We need the gear that takes the drive from a brass worm and passes it to a spur gear, in a small greased gearbox that runs at up to about 85 °C. It turns on a fixed 4 mm steel pin between two flat thrust faces 15.5 mm apart.

Heights are from the lower face. The worm's axis is horizontal, at 11.3 mm and 16.8 mm from the pin. The worm is single start, right hand, module 0.8, 9.6 mm pitch diameter. The mating spur gear has 40 teeth, module 0.8, 20°, from 0.8 to 6.8 mm high, with its axis 22.8 mm from ours. Above 6.8 mm it carries a pinion 19 mm across, so stay clear of that. The ratios are 30 to 1 from the worm and 40/17 to the spur gear.

Peak torque is 0.28 N m either way, at up to 290 rpm. We use 120,000 a year. The maker's moulds open straight.

The ratios fix 30 worm-wheel teeth and a 17-tooth pinion, both module 0.8. The mating gear is low and the worm high, so the pinion sits under the wheel. The wheel's 25.6 mm tip diameter clears the neighbour's pinion by 22.8 - 12.8 - 9.5 = 0.5 mm.

Acetal runs well on brass and steel. At peak the pinion's teeth carry 0.28/0.0068 = 41 N. Over the 6 mm of contact, with teeth thinned by 6% for backlash, that bends them at about 32 MPa. This is fair for acetal, but its life when warm has to be tested.

The worm wheel's teeth follow the worm's 4.8° helix, which a straight mould can't release. So the blank is moulded with its pinion, and the helix is hobbed, located on the bore. An annular pocket leaves a 2 mm web and about 2 mm under the tooth roots. But the walls are uneven in the mould: until its teeth are cut, the wheel's rim is (25.6 - 18)/2 = 3.8 mm thick. The pinion is 3.7 mm from the bore to its roots, and has no room for a pocket. So both need a long hold under pressure in the mould, with a gate at each, as the web between them freezes first. The first mouldings have to be cut open at rim and pinion to look for voids, which the hob could lay bare in the rim. The bore is 4.2 mm, and short hubs at both ends run on the thrust faces.

The model, in CadQuery:

```python
"""First gear. The worm wheel's teeth are a right-hand helix at the worm's lead angle.

The lower thrust face, from which the brief measures heights, is at z = 28.2 here.
"""

import math
import cadquery as cq

WALL = 2
DRAFT = 1
CORNER_R = 0.8
FINE_M = 0.8
THINNING = 0.1
WORM_WHEEL_TEETH = 30
PINION_TEETH = 17
WORM_PITCH_D = 9.6
LEAD_ANGLE = math.degrees(math.atan(FINE_M / WORM_PITCH_D))  # also the helix of the worm wheel
MOTOR_Z = 39.5
PIN_D = 4
GEAR_FOOT = 28.3
GEAR_HEAD = 43.3
GEAR_HUB_D = 7.8
LOW_FACE = (29, 35)
WORM_FACE = (MOTOR_Z - 3, MOTOR_Z + 3)


def polar(r, angle, about=(0, 0)):
    return about[0] + r * math.cos(math.radians(angle)), about[1] + r * math.sin(math.radians(angle))


def taper(height, draft=DRAFT):
    return abs(height) * math.tan(math.radians(draft))


def teeth(module, count, z):
    """Involute spur teeth, 20 degrees, the first one on +x."""
    pitch, pressure = module * count / 2, math.radians(20)
    base, root, tip = pitch * math.cos(pressure), pitch - 1.25 * module, pitch + module

    def half_angle(r):
        slope = math.acos(min(base / r, 1))
        return math.degrees((math.pi / 2 - THINNING) / count + math.tan(pressure) - pressure - math.tan(slope) + slope)

    middle = (base + tip) / 2
    step = 360 / count
    outline = cq.Workplane("XY", origin=(0, 0, z))
    for k in range(count):
        foot = polar(root, k * step - half_angle(root))
        outline = outline.lineTo(*foot) if k else outline.moveTo(*foot)
        outline = (
            outline.lineTo(*polar(base, k * step - half_angle(base)))
            .threePointArc(polar(middle, k * step - half_angle(middle)), polar(tip, k * step - half_angle(tip)))
            .lineTo(*polar(tip, k * step + half_angle(tip)))
            .threePointArc(polar(middle, k * step + half_angle(middle)), polar(base, k * step + half_angle(base)))
            .lineTo(*polar(root, k * step + half_angle(root)))
        )
    return outline.close()


width, pitch_d = WORM_FACE[1] - WORM_FACE[0], FINE_M * WORM_WHEEL_TEETH
twist = math.degrees(taper(width, LEAD_ANGLE) / (pitch_d / 2))
wheel = (
    teeth(FINE_M, WORM_WHEEL_TEETH, WORM_FACE[0])
    .twistExtrude(width, twist)
    .rotate((0, 0, 0), (0, 0, 1), -twist / 2)
)

# The hollow between hub and rim, with the floor's corners rounded
floor = WORM_FACE[0] + WALL
inside, outside = (GEAR_HUB_D + 0.2) / 2, 18 / 2
narrowing = taper(WORM_FACE[1] - floor)
pocket = (
    cq.Workplane("XZ")
    .polyline([
        (inside, WORM_FACE[1]),
        (outside, WORM_FACE[1]),
        (outside - narrowing, floor),
        (inside + narrowing, floor),
    ])
    .close()
    .revolve(360, (0, 0, 0), (0, 1, 0))
    .faces("<Z")
    .edges()
    .fillet(CORNER_R)
)

# A pinion under the worm wheel
pinion_foot = LOW_FACE[0] - 0.4
pinion = teeth(FINE_M, PINION_TEETH, pinion_foot).extrude(WORM_FACE[0] - pinion_foot)

hub = cq.Workplane("XY", origin=(0, 0, GEAR_FOOT)).circle(GEAR_HUB_D / 2).extrude(GEAR_HEAD - GEAR_FOOT)
bore = cq.Workplane("XY", origin=(0, 0, GEAR_FOOT)).circle((PIN_D + 0.2) / 2).extrude(GEAR_HEAD - GEAR_FOOT)

result = (
    wheel.cut(pocket)
    .union(pinion)
    .union(hub)
    .cut(bore)
    .faces("<Z")
    .edges(cq.selectors.RadiusNthSelector(0))
    .chamfer(0.3)
)
```
